Between the torso and the head of an outdoor robot runs a metal column with cables inside. The gap needs a white cover that keeps rain out. The column carries the head; the cover carries nothing.

Datum: centre of the opening in the torso's flat top.
- The torso's top is flat for 110 mm to each side, 135 mm forward and 120 mm back. Its opening is 118 × 156 mm. Four screws with 12 mm washers at (±40, ±92) should be hidden.
- A soft gasket on the torso, 2 mm high when squeezed, takes the cover's lower rim.
- The head's flat underside is 66 mm up and has an opening of 84 × 150 mm. The cover is attached there before the head goes on.
- The column is 72 × 140 mm.
- Sun and rain, -10 to 50 °C.
- 150 a year, with little money for tools.

A shallow box, open below, with no load on it: that is a job for vacuum forming. One simple raised tool suits 150 a year, and ASA stands the sun. The finished wall is about 2.5 mm.

The height is 64 mm, which fills the 66 mm gap less the squeezed gasket. At the rim the cover measures 136 × 228 mm. The length comes from the screws: their washers end 98 mm from the middle, and the wall stands at 114, so screws and opening lie inside the sealed line. The walls lean about 3° inward to leave the tool, and the upper edge is rounded to 4 mm so that the sheet doesn't thin out there.

The top stays closed except for an opening of 84 × 150 mm, the same as the head's. It clears the column by 6 mm at the sides and 5 mm at the ends. The flat band round it gives a wide face for bonding to the head.

The part in build123d (millimetres):

```python
"""Neck cover, in its place on the robot: z = 0 is the floor, the torso's flat top lies at z = 828, and the front faces -y."""

import math
from build123d import *

WALL = 2.5  # formed covers, mean wall after drawing
NECK = [(830, 68, -114, 114, 7), (894, 64.5, -110.5, 110.5, 7)]  # the walls lean 3 degrees to leave the tool
NECK_OPENING = (84, 150, 8)


def level_edges(part, z):
    return part.edges().filter_by(lambda edge: abs(edge.bounding_box().min.Z - z) + abs(edge.bounding_box().max.Z - z) < 0.01)


def inset_rows(rows, inset, past):
    """The rows of a cover with every wall moved in by inset, and its rim carried on by past."""
    way = math.copysign(1, rows[-1][0] - rows[0][0])
    leans = [[(abs(q) - abs(p)) / abs(b[0] - a[0]) for p, q in zip(a[1:4], b[1:4])] for a, b in zip(rows, rows[1:])]
    moved = []
    for k, (z, *sides, radius) in enumerate(rows):
        under = leans[max(k - 1, 0)]
        if k in (0, len(leans)):
            step = -inset if k else -past
        else:
            step = inset * (math.hypot(1, leans[k][0]) - math.hypot(1, under[0])) / (leans[k][0] - under[0])
        half, front, rear = (abs(side) + lean * step - inset * math.hypot(1, lean) for side, lean in zip(sides, under))
        if k == 0:
            radius += past * (radius - rows[1][4]) / abs(rows[1][0] - z)
        moved.append((z + way * step, half, -front, rear, max(radius - inset, 0)))
    return moved


def outline(half, front, rear, radius):
    with BuildSketch() as plan:
        with Locations((0, (front + rear) / 2)):
            Rectangle(2 * half, rear - front)
        if radius:
            fillet(plan.vertices(), radius)
    return plan.sketch


def stack(rows, radii=(), inset=0, past=0):
    """A solid through rounded rectangles, with a radius along each row above its rim."""
    rows = inset_rows(rows, inset, past)
    with BuildPart() as body:
        for z, *plan in rows:
            with BuildSketch(Plane.XY.offset(z)):
                add(outline(*plan))
        loft(ruled=True)
        for row, radius in zip(rows[1:], radii):
            fillet(level_edges(body, row[0]), radius - inset)
    return body.part


def neck_body(inset=0, past=0):
    return stack(NECK, (4,), inset, past)


with BuildPart() as cover:
    add(neck_body())
    add(neck_body(WALL, 1), mode=Mode.SUBTRACT)
    with BuildSketch(Plane.XY.offset(NECK[1][0])):
        RectangleRounded(*NECK_OPENING)
    extrude(amount=-2 * WALL, mode=Mode.SUBTRACT)

result = cover.part
```
